The crown of a 19 mm tubular hoop, which carries a ride's canvas back, needs tying to a steel block just behind and below it. Measure from the block's top front edge: the hoop runs level and parallel to that edge, its centre 34.5 mm higher, and its rear side is in line with the block's front face. The hoop is straight for 87 mm there, and the block is 200 mm wide and 90 mm deep. Canvas rests on the hoop's top and must not be chafed. People lean on the back, so allow 200 N fore and aft at the hoop. We make 20 machines a year, each with one of these.

Since the hoop's rear side and the block's front face share a plane, a flat plate standing on the block touches the hoop without any bend. I laser-cut it from 4 mm S235 and weld it to both.

It is 40 mm high. That takes it 5.5 mm past the hoop's centre, so there is metal on both sides of the line of contact, and leaves it 4 mm below the hoop's top, clear of the canvas. The width is 50 mm, well within the straight of the hoop. At the foot, 200 N on a 34.5 mm lever gives 6.9 N m, or 68 MPa on the 38 × 4 mm that meet the block between the rounded corners. The corners have a 6 mm radius, so no sharp point faces the cloth.

CAD program (FreeCAD, mm):

```python
"""Hoop tab. It stands on the steel block and holds the hoop's crown.

It is drawn lying flat: x runs along the hoop, y is the tab's height, and the face on z = 0 touches the hoop.
The origin is the middle of that face, 20 mm above the block's top front edge once the tab stands.
"""

import FreeCAD as App
import Part
from FreeCAD import Vector

THIN = 4
HOOP_TAB = (50, 40)


def board(width, length, thickness):
    panel = Part.makeBox(width, length, thickness, Vector(-width / 2, -length / 2, 0))
    corners = [e for e in panel.Edges if abs(e.BoundBox.ZLength - thickness) < 0.01]
    return panel.makeFillet(6, corners)


result = board(*HOOP_TAB, THIN)
Part.show(result)
```
